A pipette's counter shows whole microlitres. This drum shows the last digit and passes each full turn on to the tens.

- Datum: the counter's axis and the drum's lower end, which rests on the next drum.
- The volume spindle, a 7 mm hexagon, turns it and slides 13 mm through it. At the lowest setting the hexagon ends 7.3 mm up.
- It runs on a 10.5 mm journal that ends 3.3 mm up.
- Ten digit places, one per microlitre, seen from the side.
- Once a turn it moves a pinion by a quarter turn, and locks it otherwise. The pinion is 9.8 mm away, with eight teeth of module 0.7 and 3.4 mm tip radius. All teeth reach 0.65 mm up, every other one 1.85 mm.
- A sprung nose of 1 mm radius presses inward from 5.0 to 8.8 mm up, with 2 to 4 N. It must click at each digit.
- Above 5.0 mm, stay within 6.8 mm of the axis. A plate lies at 9.3 mm.
- 20,000 yearly.

Drive, digits, carry and click all sit on one drum, so they can't slip against each other. It is moulded in acetal, which runs dry on the journal. The nose is acetal too, so wear between the two is to be tested.

The 10.62 mm bore has 0.12 mm of play on the journal. Above the journal the bore closes to a 7.15 mm hexagon. At the lowest setting 3.8 mm of the spindle's hexagon is still in it. Its play is about 2° either way, small against the 36° of a digit.

The 15 mm rim gives each digit 4.7 mm. Ticks mark the places; the digits are still to be specified. Under it are two teeth, 18° apart, which move the pinion two teeth, or a quarter turn. A notch in the rim lets the long tooth through at that moment. For the rest of the turn two long teeth ride on the rim and lock the pinion, while the short ones pass 0.35 mm below.

The click wheel on top has a 6.3 mm radius and ten grooves 0.3 mm deep. Their 1.2 mm radius lets the nose settle on the floor.

CAD program (FreeCAD, mm):

```python
"""Units drum. A digit drum with two carry teeth below and a click wheel on top, keyed on the spindle's hexagon."""

from math import acos, cos, pi, radians, sin, tan
import FreeCAD as App
import Part
from FreeCAD import Vector

spindle_hex = 7
journal_top = 203
frame_z = 209
drum_z, drum_pitch, drum_d, drum_face, drum_bore = 187.3, 6.2, 15, 3.6, 10.62
module = 0.7
drum_teeth = 20
backlash = 0.08
digits = 10
drum_root, sector_h, notch_h = 6.2, 1, 1.2
end_play = 0.3
units_z = drum_z + 2 * drum_pitch
click_r = 6.3
click_depth = 0.3
click_nose = 1


def polar(r, angle, z=0):
    return Vector(r * cos(radians(angle)), r * sin(radians(angle)), z)


def prism(points, height):
    return Part.Face(Part.makePolygon(points + points[:1])).extrude(Vector(0, 0, height))


def hexagon(flats, height):
    corner_r = flats / 2 / cos(radians(30))
    return prism([polar(corner_r, 60 * i) for i in range(6)], height)


def tooth(count, root, tip):
    """An involute tooth along X, radial under its base circle."""
    pitch_r = module * count / 2
    base = pitch_r * cos(radians(20))

    def involute(r):
        angle = acos(min(1, base / r))
        return tan(angle) - angle

    def flank(r, side):
        angle = (pi * module / 2 - backlash) / (2 * pitch_r) + involute(pitch_r) - involute(r)
        return Vector(r * cos(angle), side * r * sin(angle), 0)

    low, low_base, low_mid, low_tip = [flank(r, -1) for r in (root - 0.2, base, (base + tip) / 2, tip)]
    high, high_base, high_mid, high_tip = [flank(r, 1) for r in (root - 0.2, base, (base + tip) / 2, tip)]
    edges = [
        Part.LineSegment(low, low_base).toShape(),
        Part.Arc(low_base, low_mid, low_tip).toShape(),
        Part.LineSegment(low_tip, high_tip).toShape(),
        Part.Arc(high_tip, high_mid, high_base).toShape(),
        Part.LineSegment(high_base, high).toShape(),
        Part.LineSegment(high, low).toShape(),
    ]
    return Part.Face(Part.Wire(edges))


def make_drum():
    """From below: two carry teeth, and the digit face with its notch."""
    r, step = drum_d / 2, 360 / drum_teeth
    sides = (step / 2, 1.5 * step)

    # the carry teeth reach up through the notch
    one = tooth(drum_teeth, drum_root, r - 0.02).extrude(Vector(0, 0, sector_h + notch_h))
    teeth = [one.rotated(Vector(0, 0, 0), Vector(0, 0, 1), a) for a in sides]
    sector = Part.makeCylinder(drum_root, sector_h + notch_h).multiFuse(teeth)

    face = Part.makeCylinder(r, drum_face, Vector(0, 0, sector_h))
    notch = prism([Vector(0, 0, 0)] + [polar(drum_d, a) for a in sides], notch_h)
    face = face.cut(notch.translated(Vector(0, 0, sector_h)))
    for i in range(digits):  # a tick for each digit
        at = polar(r, -90 + i * 360 / digits, sector_h + notch_h)
        face = face.cut(Part.makeCylinder(0.25, drum_face - notch_h, at))
    return face.fuse(sector).removeSplitter()


face_top, top, key_at = sector_h + drum_face, frame_z - units_z - end_play, journal_top - units_z + 0.2

wheel = Part.makeCylinder(click_r, top - face_top, Vector(0, 0, face_top))
for i in range(digits):
    at = polar(click_r - click_depth + 1.2 * click_nose, 90 + i * 360 / digits, face_top)
    wheel = wheel.cut(Part.makeCylinder(1.2 * click_nose, top - face_top, at))

drum = make_drum().fuse(wheel)
drum = drum.cut(Part.makeCylinder(drum_bore / 2, key_at))
drum = drum.cut(hexagon(spindle_hex + 0.15, top))

result = drum.removeSplitter()
Part.show(result)
```
